Between the winding and the iron of a servo motor's stator, each of 36 slots needs insulation.

Datum: shaft axis for radii, front face of the stack for length; mm.

- Slot: radius 44 to 61, 5.1 wide at its inner end, widening outward between flanks 10° apart to a round bottom of radius 3.7. Its mouth to the bore is 2.6 wide.
- Stack: 150 long, with sharp stamped edges at both ends.
- Contents: 54 enamelled wires of 1.08 in a slot of about 105 mm². Every bit of room counts.
- A wedge closes the slot from inside and covers the first 3.5 of each flank.
- The wires are drawn in through the mouth and bend away beyond the stack; tape on them starts 0.5 from its faces.
- Supply from a 460 V inverter; insulation for 180 °C, impregnated with varnish.
- Yearly need: 54,000.

Wire pulled over stamped edges needs a tough film, and the inverter needs a sound dielectric. An aramid-polyester-aramid laminate gives both: the PET core insulates, and the aramid faces resist abrasion and take up varnish. It is die-cut flat and folded hot over a mandrel, which is quick at 54,000 a year.

The sheet is 0.25 mm thick. Round flanks and bottom it takes about 38 × 0.25 = 9.5 mm² of the slot, so a thicker grade would soon cost copper.

The section is a channel that follows the flanks and the round bottom and stays open toward the mouth, for the wires to enter. Its legs run right up under the tooth tips. The wedge can then lap them by 3.5 mm, which is the creepage path from wire to iron.

At 156 mm it stands 3 mm out of the stack at each end, where the wires bend over the edge and the tape can lap it.

CAD program (build123d, mm):

```python
"""Slot liner. Z is the shaft axis; z = 0 is the liner's front end, 3 mm ahead of the stack's front face."""

import math
from build123d import *

SHEETS = 300
SHEET_T = 0.5
STATOR_BORE = 86
SLOTS = 36
SLOT_CIRCLE = 122
TOOTH_W = 2.6
TOOTH_TIP = 1
FILM_T = 0.25
CUFF = 3
STACK_L = SHEETS * SHEET_T
SLOT_SIN, SLOT_COS = math.sin(math.pi / SLOTS), math.cos(math.pi / SLOTS)
SLOT_CENTRE = (SLOT_CIRCLE + TOOTH_W) / 2 / (1 + SLOT_SIN)
SLOT_R = SLOT_CIRCLE / 2 - SLOT_CENTRE
WEDGE_FROM = STATOR_BORE / 2 + TOOTH_TIP


def slot_flank(x, inset=0):
    """The point at x on a slot's flank, or on a line so far inside it. The slot lies along +X."""
    return x, (x * SLOT_SIN - TOOTH_W / 2 - inset) / SLOT_COS


def slot_shape(start, inset=0):
    """A round-bottomed slot between parallel teeth, from x = start outward."""
    r = SLOT_R - inset
    (x0, y0), (x1, y1) = slot_flank(start, inset), slot_flank(SLOT_CENTRE - r * SLOT_SIN, inset)
    with BuildSketch() as slot:
        with BuildLine():
            Polyline((x1, y1), (x0, y0), (x0, -y0), (x1, -y1))
            ThreePointArc((x1, -y1), (SLOT_CENTRE + r, 0), (x1, y1))
        make_face()
    return slot.sketch


outer = slot_shape(WEDGE_FROM)
inner = slot_shape(STATOR_BORE / 2, FILM_T)

with BuildPart() as film:
    with BuildSketch():
        add(outer)
        add(inner, mode=Mode.SUBTRACT)
    extrude(amount=STACK_L + 2 * CUFF)

result = film.part
```
